A clamp jaw for brick layers hangs from two trolleys. At each trolley a pair of these plates joins the jaw's beam to the trolley and to an air cylinder's pin.

x runs inward from the beam's outer face, y down from its top:
- Beam: open channel, 95 mm high, 45 mm deep, 7.9 mm wall, opening inward. Screw ends stand inside its web at y 24 and 70.
- Trolley pins, 19.9 mm: x 177 and 323, y 26.
- Cylinder pin, 24.9 mm: x 156, y 124.
- An air valve fills x 206 to 236 below y 109.

Loads:
- Each grip: 5.2 kN on each trolley pin, up on one and down on the other, shared by the pair. The cylinder pulls 4.4 kN.
- Rarely, if the jaw closes on a fixed stack: 16.5 kN a trolley pin.

Dusty hall; 240 a year.

Three pins and a beam lie in one plane, so a flat profile in 6.35 mm S235 joins them. A tongue reaches into the channel and is welded to both flanges and the web. It is cut back at the bends and round the screw ends. A heel runs under the beam and down round the cylinder's pin.

The plate stops at x 197, short of the valve. Above it, an 80 mm deep arm runs on to the inner trolley pin. The holes are 20 and 25 mm, reamed in line after welding, because welding moves them.

The arm's root is the weakest section. Each grip puts 2,600 × 126 / 6,770 = 48 MPa there, and more locally in its 6 mm corner, which needs a fatigue test. A fixed stack sets the arm's depth: 52 mm would be enough to surround the pin, but would see about 360 MPa, beyond S235's 235, and bend. At 80 mm it sees 8,250 × 126 / 6,770 = 154 MPa, and still clears the valve by 29 mm.

CAD program (CadQuery, mm):

```python
"""Near carriage plate: x runs inward from the beam's outer face, y up from its top, so the brief's depths are negative here."""

import cadquery as cq

PLATE_6 = 6.35
PLATE_8 = 7.94
EDGE_BREAK = 0.3  # of cut edges that a hand meets, on pieces that aren't tumbled
JAW_TOP, JAW_BEAM, JAW_WALL = -276, (1200, 95, 45), PLATE_8
NEAR_JAW, FAR_JAW = -550, 470  # the jaw beams' outer faces
COMB_SCREWS = ((-138, -69, 0, 69, 138), (-24, -70))
PIN_SPAN, PIN_Z = 146, -302
TROLLEY_Y = (-300, 321)
CYLINDER_Z = -400
CYLINDER_REAR = -353
SWIVEL_REACH = 41
NEAR_BALL, FAR_BALL = CYLINDER_REAR - SWIVEL_REACH, 438

TROLLEY_BORE = 20
PIN_SHANK = 25

NEAR_PINS = [(TROLLEY_Y[0] - NEAR_JAW + dy, PIN_Z - JAW_TOP) for dy in (-PIN_SPAN / 2, PIN_SPAN / 2)]
EYE_DOWN, EYE_RIM = CYLINDER_Z - JAW_TOP, 23
NEAR_EYE, FAR_EYE = NEAR_BALL - NEAR_JAW, FAR_JAW - FAR_BALL


def jaw_tongue():
    """The plate reaches into the channel and is welded to both flanges and the web. It is cut back at the bends and the screw ends."""
    wall, flange, low, clear = JAW_WALL + 0.2, JAW_BEAM[2], -JAW_BEAM[1], 24
    upper, lower = COMB_SCREWS[1][0] - 7, COMB_SCREWS[1][1] + 7
    return [(flange, -wall), (clear, -wall), (clear, upper, 3), (wall, upper), (wall, lower), (clear, lower, 3), (clear, low + wall), (flange, low + wall)]


def jaw_heel():
    """The plate runs on under the beam's lower flange, and from there down round the cylinder's pin."""
    low, start = -JAW_BEAM[1], FAR_EYE - EYE_RIM
    return [(JAW_BEAM[2], low), (start, low), (start, low - 6, 3), (NEAR_EYE - EYE_RIM, EYE_DOWN - EYE_RIM, 20)]


def make_near_carriage_plate():
    x, end = NEAR_PINS[1][0], CYLINDER_REAR - NEAR_JAW
    # The arm to the inner trolley pin is 80 deep, so that it doesn't bend when the jaw closes on a fixed stack
    corners = [*jaw_heel(), (end, EYE_DOWN - EYE_RIM, 20), (end, -80, 6), (x + 24, -80, 23), (x + 24, 0, 23), (JAW_BEAM[2], 0), *jaw_tongue()]
    plate = cq.Workplane("XY").polyline([p[:2] for p in corners]).close().extrude(PLATE_6)
    for px, py, r in (p for p in corners if len(p) == 3):
        plate = plate.edges("|Z").edges(cq.selectors.NearestToPointSelector((px, py, PLATE_6 / 2))).fillet(r)
    plate = plate.faces("|Z").edges().chamfer(EDGE_BREAK)

    holes = (
        cq.Workplane("XY")
        .pushPoints(NEAR_PINS)
        .circle(TROLLEY_BORE / 2)
        .pushPoints([(NEAR_EYE, EYE_DOWN)])
        .circle(PIN_SHANK / 2)
        .extrude(PLATE_6)
    )
    return plate.cut(holes)


result = make_near_carriage_plate()
```
